In each of the two nitrogen lines of our probe station, a wide tube that receives the transfer line has to be closed at its cold end and joined to a thin tube that leads to the cooler. This small piece does both.

The tubes share one axis. Datum: end face of the wide tube. The wide tube is 304, its end 13.74 mm outside and 13 mm inside, and 3 mm of that end is meant for the joint. The thin tube is 304, 4 mm outside and 3 mm inside. It comes from the other side and stops 2 mm short of the datum; its last 9 mm are straight.

All round is vacuum, inside a 22 mm bore that the piece must not touch. Inside is nitrogen at -196 °C, up to 0.5 bar over atmosphere. A leak would spoil the vacuum, so both joints are permanent. Quantity: 120 a year.

Two tubes on one axis call for a turned piece. It is 304, like both tubes, so all three shrink together at -196 °C, and both joints can be vacuum brazed.

It is 16 mm across and 10 mm long. The wide tube enters a 13.8 mm seat, 3 mm deep, with 0.06 mm of play on diameter, a gap of 0.03 mm all round for the filler; 1.1 mm of wall stands round it. Outside, 3 mm of vacuum remain to the 22 mm bore, so no cold metal touches the warm side.

The thin tube goes 5 mm into a 4.1 mm socket, which leaves 4 mm of its straight end free before the bend. A 2 mm web separates the two seats. It stops the thin tube at the right depth, and its 3 mm hole continues that tube's bore.

Pressure pushes the cap off with 0.15 MPa × 148 mm² = 22 N. The wide joint has π × 13.8 × 3 = 130 mm² of braze, so it carries 0.2 MPa.

The part in OpenSCAD (millimetres):

```openscad
// Bayonet cap. z = 0 is the face that the thin tube enters; the datum, the wide tube's end face, is at z = shoulder = 7.

$fn = 96;

BOX_W = 56;
JACKET_LAP = 9;
BAYONET_SOCKET = 13.8;
BAYONET_LAP = 3;
CAP_D = 16;
JACKET_START = BOX_W / 2 - JACKET_LAP;
TUBE_BORE = 3;
TUBE_SOCKET = 4.1;
TUBE_END = 17;
CAP_START = 12;
eps = 0.01;

shoulder = JACKET_START - CAP_START;

module boss(d, start, end) {
    translate([0, 0, start])
        cylinder(d = d, h = end - start);
}

difference() {
    boss(CAP_D, 0, shoulder + BAYONET_LAP);
    boss(BAYONET_SOCKET, shoulder, shoulder + BAYONET_LAP + eps);
    boss(TUBE_SOCKET, -eps, TUBE_END - CAP_START);
    boss(TUBE_BORE, -eps, shoulder + eps);
}
```
